- Two equal pins on the robot half of a tool changer fix where each tool sits and carry the twisting. They stand 143 mm apart; one bushing's bore is 0.2 mm longer along their line.
- Datum: the mating face of the robot half, an aluminium plate 53 mm thick. Free room inside it: 24 mm across to 5 mm deep, then 19 mm across to 48 mm deep.
- Each pin enters a hardened bushing in the tool half. Coupled, the bushing's face lies 1.5 mm from the datum. A 90° mouth, 14.4 mm wide, leads to an 11.99 mm bore from 2.7 to 19.5 mm; behind it 15 mm stays clear to 37.5 mm. Play wanted: about 0.015 mm.
- The halves may arrive 1 mm off sideways.
- Emergency twist, design value: 2,350 Nm / 0.143 m = 16.4 kN across each pin.
- 300 couplings a day among dust and coolant splash.
- A worn pin is changed with hand tools on the robot, from the mating side only.
- Yearly need: 1,600.

Sideways load decides the material. The 11.975 mm land bears in the bushing from 2.7 to 9 mm, so the force acts 4.85 mm from the collar: 16,400 N x 4.85 mm / 169 mm³ = about 470 MPa, before the rise at the 0.6 mm root fillet. Hardened 440C suits that, and the wear and splash.

The pin is turned and threaded from bar, its socket broached, then hardened and ground. The M10 stud stays soft, since a hard thread could crack at its roots.

- **Nose:** a 5.5 mm tip has 4.4 mm to spare all round in the bushing's mouth. A slow taper, 6° a side, then draws the tool into line.
- **Shank:** 15.99 mm and ground, it locates the pin and spreads the bending into the aluminium. The stud holds it in.
- **Collar:** it sets the depth and stands 1 mm proud, 0.5 mm short of the bushing.
- **Key:** a 3 mm hexagon in the tip can be reached on the robot. It leaves 1 mm of wall at its corners, so loosening torque needs a test.

The model, in OpenSCAD:

```openscad
// Alignment pin.

$fn = 96;

PIN_TAP = 10;
ROOT_R = 0.6;
LEAD_IN = [0.5, 1.5];
PIN_D = 12;
PIN_LAND_Z = -9;
PIN_TAPER_D = 8.5;
PIN_TAPER_Z = -25.5;
PIN_TIP_D = 5.5;
PIN_TIP_Z = -28;
// a hex key in the tip screws the pin in and out
PIN_KEY = 3;
PIN_KEY_DEPTH = 4.5;
PIN_PILOT_D = 3.1;
PIN_PILOT_DEPTH = 6;
COLLAR_D = 19.5;
COLLAR_Z = -1;
COLLAR_TOP = 2;
SHANK_D = 16;
SHANK_TOP = 26;
STUD_RELIEF_D = 7.7;
STUD_RELIEF_W = 3;
STUD_CHAMFER = 1;
PIN_TOP = 40;
SHANK_PLAY = 0.01;
PIN_PLAY = 0.025;
eps = 0.01;

// Points of an arc about [x, z], both ends included.
function arc(x, z, r, from, to, steps = 24) =
    [for (i = [0:steps])
        let (a = from + (to - from) * i / steps)
        [x + r * cos(a), z + r * sin(a)]];

// A solid of revolution about Z, from corners [radius, z].
module turned(profile) {
    rotate_extrude() polygon(profile);
}

pin_r = (PIN_D - PIN_PLAY) / 2;
shank_r = (SHANK_D - SHANK_PLAY) / 2;
thread = SHANK_TOP + STUD_RELIEF_W;

PIN_NOSE = concat(
    [[PIN_TIP_D / 2, PIN_TIP_Z], [PIN_TAPER_D / 2, PIN_TAPER_Z], [pin_r, PIN_LAND_Z]],
    arc(pin_r + ROOT_R, COLLAR_Z - ROOT_R, ROOT_R, 180, 90)
);
PIN_SHANK = concat(
    arc(shank_r + ROOT_R, COLLAR_TOP + ROOT_R, ROOT_R, 270, 180),
    [[shank_r, SHANK_TOP - LEAD_IN[1]], [SHANK_D / 2 - LEAD_IN[0], SHANK_TOP]]
);
PIN_STUD = [[PIN_TAP / 2, PIN_TOP - STUD_CHAMFER], [PIN_TAP / 2 - STUD_CHAMFER, PIN_TOP]];

module pin() {
    difference() {
        turned(concat(
            [[0, PIN_TIP_Z]],
            PIN_NOSE,
            [[COLLAR_D / 2, COLLAR_Z], [COLLAR_D / 2, COLLAR_TOP]],
            PIN_SHANK,
            [[STUD_RELIEF_D / 2, SHANK_TOP], [STUD_RELIEF_D / 2, thread], [PIN_TAP / 2, thread]],
            PIN_STUD,
            [[0, PIN_TOP]]
        ));
        translate([0, 0, PIN_TIP_Z - eps]) {
            cylinder(d = PIN_PILOT_D, h = PIN_PILOT_DEPTH + eps);
            cylinder(r = PIN_KEY / 2 / cos(30), h = PIN_KEY_DEPTH + eps, $fn = 6);
        }
    }
}

pin();
```
